Each plastic cover on a robot's arm is held by two screws in open wells, and these should be out of sight but within reach for service. The wells are 6.2 mm across and lie on the cover's centre line, 63 mm apart on one link and 64 on the other. Measured from the middle of the place for this part, they are 32 and 31 mm away on the first link, 30 and 34 on the second. The flank there is nearly flat over about 100 x 28 mm, and the cover will be recessed to suit. Nothing loads the part but fingers and cleaning cloths, indoors. There are two covers on each of two links, so 1,200 are used a year, and one shape should serve all four.

A flat label hides the wells and needs no fixings of its own: adhesive film holds it, and it peels off when someone must reach the screws.

The furthest well ends 34 + 3.1 = 37.1 mm from the middle. At 91 mm long the panel covers it with 8.4 mm left over for the film to grip, and at 16 mm high it has 4.9 mm above and below each well. That suits both screw spacings, so one shape does for both links.

It is opaque black acrylic sheet, 0.8 mm thick, so the recess in the cover stays shallow. Laser cutting needs no tool and leaves a clean edge. The ends slant by 4 mm, and the two blunt corners are rounded to 5 mm. Being flat and plain, the panel can be turned over, which gives the mirrored outline for the opposite cover. That holds only until the film is on, so half the panels get it on one face and half on the other.

The part in CadQuery (millimetres):

```python
"""Panel. Hides a cover's two screws."""

import cadquery as cq

PANEL_L, PANEL_W, PANEL_T, PANEL_SKEW, PANEL_R = 91, 16, 0.8, 4, 5

x, z, skew = PANEL_L / 2, PANEL_W / 2, PANEL_SKEW / 2

result = (
    cq.Workplane("XY")
    .polyline([(skew - x, -z), (x + skew, -z), (x - skew, z), (-x - skew, z)])
    .close()
    .extrude(PANEL_T)
    .edges("|Z")
    .filter(lambda e: e.Center().x * e.Center().y > 0)
    .fillet(PANEL_R)
)
```
